Each side of a leg orthosis needs the fixed half of an ankle hinge, joined upward to the knee's side bar; that makes six a year, and left and right should be interchangeable. From the pivot axis, two 4 mm rivets tie it to a plastic strut 34 and 48 mm up. A third ties it to the knee bar 228 mm up and 6 mm to the rear, where its inner face must lie 11.6 mm farther out and lean out by 4°. An 8.5 mm sleeve is pressed in at the pivot. Four 6 mm stop pins stand on a 13 mm radius, at 50° and 105° to each side of the line from the pivot to that third rivet. Outside it turns a 5 mm stirrup, 0.5 mm clear, which at a stop loads two pins with 42 N m. The ankle bone is 5 mm from the inner face.

The pin seats decide the plate. Each loaded pin takes 42,000 / (2 x 13) = 1,615 N, acting 5.5 mm from the plate's middle. In a plate 5 mm thick the edge pressure is 54 + 355 = 409 MPa. I choose 7075-T6, laser-cut, with reamed 5.98 mm seats for a press fit.

The round head is 42 mm across, which leaves 5 mm of metal outside the pins. A 16 mm wide upright runs from it past the top rivet. Metal then joins the ankle to the knee bar, and the plastic strut isn't the only link. One 4° bend, about 61 mm above the pivot, brings it out to the bar.

The rivets mustn't stand out toward the ankle bone, so their holes are countersunk on the inner face for flush flared ends. The pins lie evenly about the upright, so the same plate fits both sides of the leg when turned round.

The part in build123d (millimetres):

```python
"""Ankle plate, lying on its inner face: the pivot axis is z, and x runs up the upright."""

import math
from build123d import *

MEDIAL = 1
ANKLE_Z = 84
KNEE_Z = 544
RIVET_HOLE = 4.2
CLINCH_D = 6.5
END_CORNER = 2
TONGUE_T = 5
INNER_PLATE_T = 5
SLEEVE_SEAT_D = 8.5
KNEE_Y = 73
LOWER_BAR_X = 6
LOWER_BAR_LEGS, LOWER_BAR_R, LOWER_BAR_TUCK = (119, 152), 25, 4
LOWER_BAR_RIVETS = (23, 112)
ANKLE_Y = 44  # inner face of the upper plate: 5 clear of each ankle bone
ANKLE_PLATE_D, ANKLE_BAR_W, UPRIGHT_TOP, UPRIGHT_WEB = 42, 16, 328, 2
ANKLE_PLATE_RIVETS = (34, 48)
STOP_PIN_R = 13
STOP_PIN_ANGLES = ((-15, 40), (140, 195))
STOP_PIN_SEAT = 5.98


def leg_places(t, r, lengths, angles, base=0):
    """The start of each straight leg of a bent strip: x along it, its underside on z = 0."""
    places = [Location()]
    for length, angle in zip(lengths, angles):
        centre = t + r if angle > 0 else -r
        places.append(places[-1] * Pos(length, 0, centre) * Rot(0, -angle, 0) * Pos(0, 0, -centre))
    return [places[base].inverse() * place for place in places]


def strip_section(t, r, lengths, angles, base=0):
    places = leg_places(t, r, lengths, angles, base)

    def at(k, x, z):
        point = (places[k] * Pos(x, 0, z)).position
        return point.X, point.Z

    with BuildSketch(Plane.XZ) as sketch:
        with BuildLine():
            for z in (0, t):
                for k, length in enumerate(lengths):
                    Line(at(k, 0, z), at(k, length, z))
                for k, angle in enumerate(angles):
                    RadiusArc(at(k, lengths[k], z), at(k + 1, 0, z), -(r + t - z) if angle > 0 else r + z)
            Line(at(0, 0, 0), at(0, 0, t))
            Line(at(-1, lengths[-1], 0), at(-1, lengths[-1], t))
        make_face()
    return sketch.sketch


def round_ended(bend, width, ends=(0, -1)):
    """A bent strip with the corners of its ends rounded."""
    places, lengths = leg_places(*bend), bend[2]
    with BuildPart() as part:
        extrude(strip_section(*bend), width / 2, both=True)
        corners = [(places[k] * Pos(lengths[k] if k else 0, way * width / 2, bend[0] / 2)).position for k in ends for way in (-1, 1)]
        fillet([edge for edge in part.edges() if any((edge.center() - corner).length < 0.01 for corner in corners)], END_CORNER)
    return part.part


LOWER_BAR_BEND = (TONGUE_T, LOWER_BAR_R, LOWER_BAR_LEGS, (-LOWER_BAR_TUCK,))


def flank(side, x, y, z, up=1):
    """A place on one side of the leg, y from its middle: x up (or down), z outward."""
    return Location(Plane((x, side * y, z), (0, 0, up), (0, side, 0)))


FLIP = Rot(180, 0, 0)
TONGUE_Y = KNEE_Y - TONGUE_T / 2


def lower_bar_place(side):
    return flank(side, LOWER_BAR_X, TONGUE_Y, KNEE_Z, -1)


def lower_leg_place(side):
    return lower_bar_place(side) * leg_places(*LOWER_BAR_BEND)[1]


def bar_rivet_place(side, k):
    return lower_leg_place(side) * Pos(LOWER_BAR_RIVETS[k], 0, TONGUE_T)


SPLICE_GRIP = TONGUE_T + UPRIGHT_WEB + INNER_PLATE_T
SPLICE = (bar_rivet_place(MEDIAL, 1) * Pos(0, 0, -SPLICE_GRIP)).position - Vector(0, ANKLE_Y, ANKLE_Z)
TUCK = math.radians(LOWER_BAR_TUCK)
UPRIGHT_EASE = (LOWER_BAR_R + INNER_PLATE_T) * math.tan(TUCK / 2)
UPRIGHT_RIVET = SPLICE.Y / math.sin(TUCK) - UPRIGHT_EASE
UPRIGHT_LEGS = (math.hypot(SPLICE.X, SPLICE.Z) - SPLICE.Y / math.tan(TUCK) - UPRIGHT_EASE, UPRIGHT_RIVET + UPRIGHT_TOP - ANKLE_Z - SPLICE.Z)
UPRIGHT_BEND = (INNER_PLATE_T, LOWER_BAR_R, UPRIGHT_LEGS, (LOWER_BAR_TUCK,))


def leaf_outline(head, length):
    with BuildSketch() as sketch:
        Circle(head / 2)
        Rectangle(length, ANKLE_BAR_W, align=(Align.MIN, Align.CENTER))
        fillet(sketch.vertices().filter_by(lambda v: v.X > 0 and abs(v.Y) > 1), 3)
    return sketch.sketch


def stop_pins():
    return [(STOP_PIN_R * math.sin(math.radians(a)), STOP_PIN_R * math.cos(math.radians(a))) for pair in STOP_PIN_ANGLES for a in pair]


def upright_holes():
    return [Pos(up, 0) for up in ANKLE_PLATE_RIVETS] + [leg_places(*UPRIGHT_BEND)[1] * Pos(UPRIGHT_RIVET, 0)]


with BuildPart() as part:
    add(round_ended(UPRIGHT_BEND, ANKLE_BAR_W, [-1]))
    extrude(leaf_outline(ANKLE_PLATE_D, ANKLE_PLATE_D), INNER_PLATE_T)
    Cylinder(SLEEVE_SEAT_D / 2, 20, mode=Mode.SUBTRACT)
    with Locations(stop_pins()):
        Cylinder(STOP_PIN_SEAT / 2, 20, mode=Mode.SUBTRACT)
    with Locations([place * FLIP for place in upright_holes()]):  # the rivets are flared flush, toward the leg
        CounterSinkHole(RIVET_HOLE / 2, CLINCH_D / 2, 2 * INNER_PLATE_T, 90)

result = part.part
```
